Two steel cheeks, 112 mm apart, form the sides of a bracket that carries a loader's beam. This piece closes the bracket's underside on the left of its column.

Datum: x from the column's centre, z from its top.
- The cheeks' lower edges run through (-560, 220), (-165, 133), (-80, 0) and (-50, 0), rounded with 80 mm at the second point and 40 mm at the third.
- At x = -50 it meets the side of an 18 mm thick sole plate.
- The bracket's top plate has its underside at z = 229.
- A carriage pulls down with up to 1,150 N, 165 mm in front of the bracket's middle, and twists it with 190 N m.
- The underside is in view and gets wet.
- 200 are needed a year.

Open at the bottom, the bracket would be a channel and twist easily. Closing it makes a box, and the closing strip then carries very little. At the upper corner the box is about 116 mm wide and 96 high, so 190 N m gives a shear flow of 190,000 / (2 x 11,100) = 8.6 N/mm. In 3 mm of steel that is 3 MPa, and about 10 MPa near the left end, where the box is only 26 mm high. The thickness is for welding to the cheeks, not for strength.

The strip is S235, laser-cut 112 mm wide to fit between the cheeks, then bent on a press brake in steps of about 5 mm, over a 16 mm die. Radii of 80 and 40 mm are too wide for a single stroke. Rolls would leave too long a flat at the column end, where the 40 mm bend stops only 8 mm from the strip's edge. Its underside follows the cheeks' lower edges, so the bracket looks like one smooth body and no ledge holds coolant. At the thin left end about 6 mm stays open under the top plate.

The part in CadQuery (millimetres):

```python
"""Left belly."""

import math

import cadquery as cq

COLUMN_W = 100
COLUMN_D = 120
LEFT_BELLY = [(-560, 220, 0), (-165, 133, 80), (-80, 0, 40), (-COLUMN_W / 2, 0, 0)]  # corners of the underside: x, z, radius
CHEEK_T = 4
BELLY_T = 3
BRACKET_IN = COLUMN_D - 2 * CHEEK_T


def bent_section(plane, corners, t):
    """The section of a strip whose one face runs through corners (x, y, radius)."""
    points = [cq.Vector(x, y) for x, y, _ in corners]
    runs = [(b - a).normalized() for a, b in zip(points, points[1:])]

    # ends of the straight runs, each with the direction of its run
    ends = [(points[0], runs[0])]
    for p, (_, _, r), u, v in zip(points[1:-1], corners[1:-1], runs, runs[1:]):
        setback = r * math.tan(u.getAngle(v) / 2)
        ends += [(p - u * setback, u), (p + v * setback, v)]
    ends.append((points[-1], runs[-1]))

    near = [(p.x, p.y) for p, _ in ends]
    far = [(p.x - t * d.y, p.y + t * d.x) for p, d in reversed(ends)]

    section = cq.Workplane(plane).moveTo(*near[0])
    for face in (near, far):
        for start, end in zip(face[1:-1:2], face[2:-1:2]):
            section = section.lineTo(*start).tangentArcPoint(end, relative=False)
        section = section.lineTo(*face[-1])
        if face is near:
            section = section.lineTo(*far[0])
    return section.close()


corners = LEFT_BELLY

result = bent_section("XZ", corners, BELLY_T).extrude(BRACKET_IN / 2, both=True)
```
